Front of a plug-in mains supply. Datum: x from the case's left, z from its underside, y back from the cover's front edge (mm).
- Closes a case 50.5 x 40.5 of 0.8 sheet. M3 screws at y 4: from above x 12.75 and 37.75, from below x 15.5; their dimples reach 1.45 inward. Floor hole 3.4 at (33, 4.8).
- Snap-in inlet: body 18.7 x 26.7, flange 20.4 x 30.5, centre (37.75, 17.5), panel 2.3 thick; plug pulls 50 N.
- Handle: 7 wide, 8.2 at its upper foot, screws at x 23.3, z 6.8 and 34.4; pulls 150 N.
- Three 3 mm lamps: x 4.2, z 6.4, 12.7, 19; their board at y 6, screw (8.6, 12.7).
- Cord retainer, 1.5 wire: pivot y 0.8, z 36; legs 5 and ends 9.2 either side of x 37.75.
- Latch foot: z 1–2, left edge x 41, stopped after 3 leftward.
- Exhaust 4 l/s, 60 °C. Yearly 40,000.

So many interfaces in one face call for a moulding: flame-retardant PC-ABS, opened front to back. The plate is 2.3 thick to suit the inlet's barbs, with a rim that covers the edges of the case's roof and sides.

The handle's pull is the main load. Two ribs, 6.3 deep, run up behind it, one on each side of its screws, and join a beam above and a sill below. Three bosses hold M3 inserts. A 3 mm peg in the floor hole backs up the sill under the inlet, where there is no screw.

Vents fill what remains, about 390 mm² in the face, including three inside the handle's loop. The left rib and the upper left boss stand behind their edges and leave about 360 mm² open to the air. A land stays closed around the lamps, whose collars rise to the rim.

The retainer's slots are cored from the front and its seats from the back; they meet, so no slide is needed there. Slides from above and below form the insert holes and the peg. A notch at the lower right guides the latch foot and stops it at x 38.

CAD program (CadQuery, mm):

```python
"""Faceplate."""

from math import radians
import cadquery as cq

WIDTH = 50.5
HEIGHT = 40.5
MID = WIDTH / 2
T, R = 0.8, 0.8  # sheet and inside bend radius
INSET = T + 0.1  # base, rear panel and faceplate sit inside the cover with play
FACE_SCREW_X, FACE_SCREW_Y = (MID - 12.5, MID + 12.5), 4
FLOOR_SCREW_X = 15.5
DIMPLE_D, DIMPLE_H, M3_HOLE = 5, 0.65, 3.2
RIM_Y, FACE_Y, BACK_Y, RIM = -1.2, -0.6, 1.7, 1.6
BOSS_Y, BOSS_W, BOSS_H, RIB, INSERT_D = 8, 8, 4.2, 1.3, 4
SILL = 1.8
PEG_AT = (33, 4.8)
PEG_D = 3
VENT, VENT_PITCH, VENT_FIRST = (5.1, 6.4), (6.1, 7.4), (4.7, 32.3)
LEGEND_X = 11  # the vents leave a land beside the lamps
LAMP_X, LAMP_Z, LAMP_COLLAR, LAMP_HOLE = 4.2, (19, 12.7, 6.4), 6, 3.2
LAMP_BOSS = 4.5
LAMP_PILOT = (1.7, 5.5)
LAMP_BOARD_Y = 6
LAMP_SCREW = (8.6, 12.7)
INLET_X = FACE_SCREW_X[1]
INLET_Z = 17.5
INLET_FLANGE = (20.4, 30.5)
INLET_BODY = (18.7, 26.7)
HANDLE_X = 23.3
HANDLE_Z = 20.6
HANDLE_H = 34
HANDLE_W = 7
HANDLE_FOOT = 6.4
HANDLE_SCREWS = (HANDLE_FOOT / 2 - HANDLE_H / 2, HANDLE_H / 2 - HANDLE_FOOT / 2)
PIVOT_Y = 0.8
PIVOT_Z = 36
WIRE_END = 9.2
SLOT_X, SLOT_Z, SEAT = (0.8, 5.95), (33, 38), 1.8  # the legs spring against the slots' outer sides; the ends lie in seats
LEAF_T = 1
LEAF_ROOT = 54
LATCH_SWING = 3.2
FOOT_Z = 1
FOOT_X = 41
GATE_X, GATE_Z = FOOT_X - (LEAF_ROOT - BACK_Y) * radians(LATCH_SWING) - 0.1, FOOT_Z + LEAF_T + 0.25  # the faceplate guides and stops the foot


def block(xs, ys, zs):
    """A box between two values on each axis."""
    return cq.Workplane("XY", origin=(min(xs), min(ys), min(zs))).box(
        abs(xs[1] - xs[0]), abs(ys[1] - ys[0]), abs(zs[1] - zs[0]), centered=False
    )


def across(y):
    """The x-z plane at y; it faces the front."""
    return cq.Workplane("XZ", origin=(0, y, 0))


def wire_seats():
    """Pockets from the back, which meet the slots from the front and take the retainer's ends."""
    left, right = [
        block(
            (INLET_X + way * SLOT_X[1], INLET_X + way * (WIRE_END + 0.3)),
            (PIVOT_Y - SEAT / 2, BACK_Y),
            (PIVOT_Z - SEAT / 2, PIVOT_Z + SEAT / 2),
        )
        for way in (-1, 1)
    ]
    return left.union(right)


top, bottom = HEIGHT - T - DIMPLE_H, T + DIMPLE_H
ribs = (HANDLE_X - HANDLE_W / 2 - RIB / 2, HANDLE_X + HANDLE_W / 2 + RIB / 2)
lamps = [(LAMP_X, z) for z in LAMP_Z]
through = (RIM_Y, BACK_Y)

plate = block((0, WIDTH), (RIM_Y, 0), (INSET, HEIGHT)).edges("|Y").fillet(R)
plate = plate.union(
    block((INSET, WIDTH - INSET), (0, BACK_Y), (INSET, HEIGHT - INSET)).edges("|Y").fillet(R)
)

# sunk field inside the rim
field = (
    block((RIM, WIDTH - RIM), (RIM_Y, FACE_Y), (INSET + 1.2, HEIGHT - RIM))
    .cut(block((INLET_X - INLET_FLANGE[0] / 2, WIDTH), (RIM_Y, FACE_Y), (SLOT_Z[0], HEIGHT)))
    .cut(across(FACE_Y).pushPoints(lamps).circle(LAMP_COLLAR / 2).extrude(FACE_Y - RIM_Y))
)
plate = plate.cut(field)

# beam, ribs and bosses on the back
bars = [
    ((FACE_SCREW_X[0], ribs[1]), (top - RIB, top)),
    ((FLOOR_SCREW_X, GATE_X - 0.5), (bottom, bottom + SILL)),
]
bars += [((x - RIB / 2, x + RIB / 2), (bottom, top)) for x in ribs]
bars += [((x - BOSS_W / 2, x + BOSS_W / 2), (top - BOSS_H, top)) for x in FACE_SCREW_X]
bars += [((FLOOR_SCREW_X - BOSS_W / 2, FLOOR_SCREW_X + BOSS_W / 2), (bottom, bottom + BOSS_H))]
for xs, zs in bars:
    plate = plate.union(
        across(BACK_Y)
        .center(sum(xs) / 2, sum(zs) / 2)
        .rect(xs[1] - xs[0], zs[1] - zs[0])
        .extrude(BACK_Y - BOSS_Y, taper=0.6)
    )

# floor of the wire's slots
plate = plate.union(
    block((INLET_X - SLOT_X[1], INLET_X + SLOT_X[1]), (BACK_Y, BACK_Y + RIB), (SLOT_Z[0] - 1, top))
)
plate = plate.union(
    cq.Workplane("XY", origin=(*PEG_AT, 0.1)).circle(PEG_D / 2).extrude(bottom + SILL / 2)
)

# lamp board's boss
lamp_boss = cq.Solid.makeCone(
    LAMP_BOSS / 2 + 0.1,
    LAMP_BOSS / 2,
    LAMP_BOARD_Y - BACK_Y,
    cq.Vector(LAMP_SCREW[0], BACK_Y, LAMP_SCREW[1]),
    cq.Vector(0, 1, 0),
)
plate = plate.union(cq.Workplane(obj=lamp_boss)).cut(
    across(LAMP_BOARD_Y).center(*LAMP_SCREW).circle(LAMP_PILOT[0] / 2).extrude(LAMP_PILOT[1])
)

depth = BACK_Y - RIM_Y
vents = (
    across(BACK_Y)
    .pushPoints([
        (VENT_FIRST[0] + i * VENT_PITCH[0], VENT_FIRST[1] - j * VENT_PITCH[1])
        for i in range(3)
        for j in range(4)
    ])
    .rect(*VENT)
    .extrude(depth)
    .cut(block((0, LEGEND_X), through, (0, VENT_FIRST[1] - 1.5 * VENT_PITCH[1] + 0.5)))
    .cut(across(BACK_Y).center(LAMP_X, LAMP_Z[0]).circle(LAMP_COLLAR / 2 + 0.5).extrude(depth))
)
plate = plate.cut(vents)
plate = plate.cut(
    across(BACK_Y)
    .pushPoints([(HANDLE_X, HANDLE_Z + j * VENT_PITCH[1]) for j in (-1, 0, 1)])  # behind the handle
    .rect(VENT[0] + 0.6, VENT[1] - 0.6)
    .extrude(depth)
)
plate = plate.cut(
    across(BACK_Y)
    .center(INLET_X, INLET_Z)
    .rect(INLET_BODY[0] + 0.2, INLET_BODY[1] + 0.2)
    .extrude(depth)
)
plate = plate.cut(
    across(BACK_Y)
    .pushPoints([(HANDLE_X, HANDLE_Z + z) for z in HANDLE_SCREWS])
    .circle(M3_HOLE / 2)
    .extrude(depth)
)
for way in (-1, 1):
    plate = plate.cut(block((INLET_X + way * SLOT_X[0], INLET_X + way * SLOT_X[1]), through, SLOT_Z))
plate = plate.cut(block((GATE_X, WIDTH), through, (0, GATE_Z)))
plate = plate.cut(wire_seats())

# room for the dimples
face_screws = [(x, FACE_SCREW_Y) for x in FACE_SCREW_X]
roof = cq.Workplane("XY", origin=(0, 0, HEIGHT)).pushPoints(face_screws)
floor = cq.Workplane("XY").pushPoints([(FLOOR_SCREW_X, FACE_SCREW_Y)])
plate = plate.cut(roof.rect(DIMPLE_D + 0.4, 2 * FACE_SCREW_Y).extrude(-(T + DIMPLE_H)))
plate = plate.cut(floor.rect(DIMPLE_D + 0.4, 2 * FACE_SCREW_Y).extrude(T + DIMPLE_H))

plate = (
    plate.copyWorkplane(across(RIM_Y))
    .pushPoints(lamps)
    .cskHole(LAMP_HOLE, LAMP_COLLAR - 1.2, 90, depth=depth)
)

insert_depth = T + DIMPLE_H + BOSS_H + 0.1
plate = plate.cut(
    cq.Workplane("XY", origin=(0, 0, HEIGHT))
    .pushPoints(face_screws)
    .circle(INSERT_D / 2)
    .extrude(-insert_depth)
)
plate = plate.cut(
    cq.Workplane("XY")
    .center(FLOOR_SCREW_X, FACE_SCREW_Y)
    .circle(INSERT_D / 2)
    .extrude(insert_depth)
)

result = plate
```
